Four of these in each bottle cap, 40,000 a year, lock 3.175 mm tubes by finger force alone. The tube passes through the part and must slide freely when it is slack.

The datum is the port's outer face. The port has a 1/4-28 UNF thread down to 6 mm and a flat floor at 8.5 mm. A soft ETFE ferrule stands on the floor: 4.95 mm tall, 4.85 mm across its base, tapering to a 3.8 mm nose that points outward and ends 3.55 mm below the face. Your part must close that nose on the tube within about half a turn, and release it when slackened. Nothing but the ferrule may stop it.

Neighbouring ports are 14.8 mm apart, with at least 4 mm of finger room wanted between grips. Fingers apply 0.2 N m, at worst 0.3 N m. Steam at 121 °C.

A thin hollow screw that is steamed and twisted needs a strong, heat-proof plastic: PEEK. Moulding suits 40,000 a year and avoids cutting half of a costly rod to waste.

The tip opens in a cone from 3.3 to 4.6 mm, 20° a side. Half a turn moves it 0.45 mm and closes the nose by 0.33 mm on diameter; the steep slope lets go afterwards. The 6.35 mm shank is 12.2 mm long, so the head stays about 7 mm off the port's face and the ferrule alone stops the nut. At 0.3 N m the thread's root sees about 13 MPa in shear.

The head is 9.5 mm across, leaving 5.3 mm to its neighbour, and 10 mm long for the fingers, with 40 straight vee grooves along the mould's pull. The bore widens by 0.5° a side toward a chamfered mouth, which frees the core pin and leads the tube in.

The model, in CadQuery:

```python
"""Tube nut. The cone in its tip closes the ferrule's nose on the tube.

z runs from the tip out to the head; the tip is 4.65 mm below the port's face when the cone touches the ferrule.
"""

import math
import cadquery as cq

PASSAGE_D = 3.3
UNF_D = 6.35
HEAD_D, HEAD_H, HEAD_CHAMFER, HEAD_DRAFT = 9.5, 10, 0.5, 0.8
KNURLS, KNURL_DEPTH = 40, 0.25
SHANK_L, TIP_CHAMFER, NECK_ROUND = 12.2, 0.5, 0.5
BORE_DRAFT, CONE_D, CONE_ANGLE = 0.5, 4.6, 20  # the cone is steep enough to let go of the ferrule


def tan(degrees):
    return math.tan(math.radians(degrees))


NUT_L = SHANK_L + HEAD_H
CONE_DEPTH = (CONE_D - PASSAGE_D) / 2 / tan(CONE_ANGLE)

head, shank, bore = HEAD_D / 2, UNF_D / 2, PASSAGE_D / 2
head_top = head - HEAD_H * tan(HEAD_DRAFT)
bore_top = bore + (NUT_L - CONE_DEPTH) * tan(BORE_DRAFT)

nut = (
    cq.Workplane("XZ")
    .moveTo(CONE_D / 2, 0)
    .lineTo(shank - TIP_CHAMFER, 0)
    .lineTo(shank, TIP_CHAMFER)
    .lineTo(shank, SHANK_L - NECK_ROUND)
    .tangentArcPoint((NECK_ROUND, NECK_ROUND))
    .lineTo(head - HEAD_CHAMFER, SHANK_L)
    .lineTo(head - HEAD_CHAMFER * tan(HEAD_DRAFT), SHANK_L + HEAD_CHAMFER)
    .lineTo(head_top + HEAD_CHAMFER * tan(HEAD_DRAFT), NUT_L - HEAD_CHAMFER)
    .lineTo(head_top - HEAD_CHAMFER, NUT_L)
    .lineTo(bore_top + HEAD_CHAMFER, NUT_L)
    .lineTo(bore_top - HEAD_CHAMFER * tan(BORE_DRAFT), NUT_L - HEAD_CHAMFER)  # leads the tube in
    .lineTo(bore, CONE_DEPTH)
    .close()
    .revolve(360, (0, 0, 0), (0, 1, 0))
)

# Straight knurl: vee grooves that lean with the head's draft
groove = (
    cq.Workplane("XY")
    .polygon(4, 2 * KNURL_DEPTH)
    .extrude(NUT_L)
    .rotate((0, 0, 0), (0, 1, 0), -HEAD_DRAFT)
    .val()
)
grooves = (
    cq.Workplane("XY", origin=(0, 0, SHANK_L))
    .polarArray(head, 0, 360, KNURLS)
    .eachpoint(lambda loc: groove.moved(loc), useLocalCoordinates=True)
)

result = nut.cut(grooves)
```
